Close the far ends of a sprinkler header for good. Each header arm is a mild steel pipe, 88.9 mm outside with a 5.5 mm wall, sawn square. The closure sits against that sawn face and must not stand out beyond the pipe's outside diameter. Along the pipe there is 20 mm of room.

The header normally holds air. In a fire it carries water at up to 17.2 bar, and it is tested at 25.8 bar without yielding. The finished arm is hot-dip galvanised as a whole. There are two ends on each set, which makes 2,400 a year.

The end never has to open, so it is closed by a cap, welded on. A flat disc would be simpler, but NFPA 13 forbids steel plates welded to the ends of sprinkler pipe. The cap is a bought one, 3 in Schedule 40, butt-weld, to ASME B16.9, with a hole drilled in its crown. It is ungalvanised carbon steel, ASTM A234 WPB, which welds to the pipe and takes the same zinc afterwards.

The wall is the pipe's, 5.5 mm. At the test pressure the crown, half of a 2:1 ellipsoid, sees 2.58 × 41.7 / 5.5 = 20 MPa. The edge of the hole sees twice that, 39 MPa, against 240 at yield.

The cap is 88.9 mm across, flush with the pipe. Its bevel forms the weld's groove against the pipe's square face, over a 2 mm gap. The weld goes through the whole wall, and is dressed flush to stay within the pipe's diameter. An 84 mm disc would leave room there for a fillet of only 2.45 mm, under the usual minimum of 3 mm.

A closed end without a vent would trap air, acid or zinc in the bath. A vent in the pipe's side would still leave a pocket in the cap, so the 18 mm hole is in the crown, at the arm's very end. Weld a 1/2 NPT half coupling to ASME B16.11 over it before galvanising, and dip the arm hanging steeply, cap up. Afterwards tap the thread clean and close it with a square head plug and sealant.

Gap, cap, coupling and plug head take 2 + 51 + 24 + 12 = 89 mm along the pipe. The header's designer is therefore asked to saw each pipe 75 mm shorter. The plug then ends 14 mm beyond the pipe's present end, within the 20 mm of room, and the nearest nozzle is still 169 mm from the sawn face.

The part in CadQuery (millimetres):

```python
"""End cap. Closes the far end of the header"""

import cadquery as cq

CAP_D, CAP_WALL, CAP_L = 88.9, 5.5, 51  # a bought 3 in Schedule 40 cap, ASME B16.9
BEVEL, BEVEL_L = 4, 3.1  # for the weld, about 37.5 degrees
VENT_HOLE = 18  # drilled for the zinc bath, under a 1/2 NPT half coupling

r, bore_r = CAP_D / 2, CAP_D / 2 - CAP_WALL
skirt = CAP_L - CAP_WALL - bore_r / 2  # straight up to here, then half of a 2:1 ellipsoid

outside = (cq.Workplane("XZ").lineTo(r - BEVEL, 0).lineTo(r, BEVEL_L).lineTo(r, skirt)
           .ellipseArc(r, CAP_L - skirt, 0, 90).close().revolve(360, (0, 0, 0), (0, 1, 0)))
inside = (cq.Workplane("XZ").lineTo(bore_r, 0).lineTo(bore_r, skirt)
          .ellipseArc(bore_r, bore_r / 2, 0, 90).close().revolve(360, (0, 0, 0), (0, 1, 0)))
vent = cq.Workplane("XY").circle(VENT_HOLE / 2).extrude(CAP_L + 1)

result = outside.cut(inside).cut(vent)
```
